Two of these rings count tens and hundreds in a small volume display. Each is moved one digit by the wheel above it, through a pinion, and the upper ring passes its own carry to the lower one in the same way.

Interfaces, from the ring's lower face:
- turns on a 4.94 mm steel stem; rings are stacked at 3.7 mm;
- pinions stand 5.6 mm from the axis, on the -X side: module 0.4, eight teeth, 1.9 mm tip radius, every second tooth longer;
- the driving pinion's teeth start at 2.9 mm;
- the driven pinion's short teeth end at 0.65 mm and its long ones at 1.45 mm, plus 0.35 mm of float unless a rim stops it sooner;
- it must turn the driven pinion a quarter turn per revolution, and hold it still otherwise.

The digits are read through a window 4 mm wide, on the -Y side. Pulling the knob out presses the stack together with 23 N. No lubricant, no steam. 40,000 a year.

The ring is a gear, a display and a lock in 3.6 mm of height. Acetal runs dry on steel and on other plastics, and a precision mould can form all the teeth along one pull.

On top are 20 teeth of module 0.4, which fit the 5.6 mm centre distance: 0.4 × (20 + 8)/2. A quarter turn of the pinion is two teeth, so the ring moves 2/20, one digit in ten. At the bottom only two teeth remain, and they give the next pinion its quarter turn.

Between lies a plain rim, 8.5 mm across and 2 mm high. It runs between two long pinion teeth and so locks the pinion; a notch over the two carry teeth frees it. The rim's lowest 1.2 mm is left unmarked, because the long teeth reach 1.6 mm above the lower face, which is 0.8 mm along the rim: after 0.15 mm of float the short ones meet the rim's foot. Ten ticks alone couldn't be read, so above that the ring carries the digits 0 to 9, laser-marked between 2.05 and 2.75 mm; lower down, the notch would cut one of them away. They need a black acetal made for laser marking, which turns pale under the beam. Seen from above they rise anticlockwise, with the 7 over the notch, so that the carry falls between 9 and 0. Upright they would be 0.7 mm high, too small to read with ease at 300 mm. So they lie on their side, 0.7 mm wide and 1.4 mm high round the rim, which is 16 minutes of arc at that distance; the display, its units too, is then read with its lower end to the left. The designer of the units wheel is asked for digits of the same size, lying the same way. The pull of 23 N on the lower face is about 1.2 MPa.

CAD program (CadQuery, mm):

```python
"""Digit ring."""

import cadquery as cq

STEM_BORE = 5.04
DIGIT_PITCH = 3.7
DIGIT_D = 8.5
DIGIT_BAND = 2
TOOTH_T = 0.8
WHEEL_TEETH, WHEEL_ROOT, WHEEL_FLANK = 20, 3.55, [(3.45, 0.33), (4, 0.26), (4.24, 0.16)]
PINION_FLOAT = 0.35


def toothed(root, flank, angles):
    """A disc with a tooth at each of the angles."""
    (r0, w0), (r1, w1), (r2, w2) = flank
    tooth = (
        cq.Workplane("XY")
        .moveTo(r0, w0)
        .threePointArc((r1, w1), (r2, w2))
        .lineTo(r2, -w2)
        .threePointArc((r1, -w1), (r0, -w0))
        .close()
        .extrude(TOOTH_T)
    )
    wheel = cq.Workplane("XY").circle(root).extrude(TOOTH_T)
    for angle in angles:
        wheel = wheel.union(tooth.rotate((0, 0, 0), (0, 0, 1), angle))
    return wheel


def digit_drum(height):
    """A ring's two carry teeth and its rim, notched above the gap between them; the teeth stand half a digit short of the pinion."""
    gap = 180 - 360 / WHEEL_TEETH
    carry = toothed(WHEEL_ROOT, WHEEL_FLANK, [gap - 180 / WHEEL_TEETH, gap + 180 / WHEEL_TEETH])
    # the digits are laser-marked on the rim, above the notch and the pinion's long teeth
    rim = cq.Workplane("XY", origin=(0, 0, TOOTH_T)).circle(DIGIT_D / 2).extrude(height)
    notch = (
        cq.Workplane("XY", origin=(0, 0, TOOTH_T))
        .polyline([
            (WHEEL_ROOT, -0.25),
            (WHEEL_ROOT + 0.85, -0.55),
            (WHEEL_ROOT + 0.85, 0.55),
            (WHEEL_ROOT, 0.25),
        ])
        .close()
        .extrude(TOOTH_T + PINION_FLOAT)
        .rotate((0, 0, 0), (0, 0, 1), gap)
    )
    return carry.union(rim).cut(notch)


wheel = toothed(WHEEL_ROOT, WHEEL_FLANK, [(k + 0.5) * 360 / WHEEL_TEETH for k in range(WHEEL_TEETH)])
bore = cq.Workplane("XY").circle(STEM_BORE / 2).extrude(DIGIT_PITCH)

result = (
    digit_drum(DIGIT_BAND)
    .union(wheel.translate((0, 0, TOOTH_T + DIGIT_BAND)))
    .cut(bore)
)
```
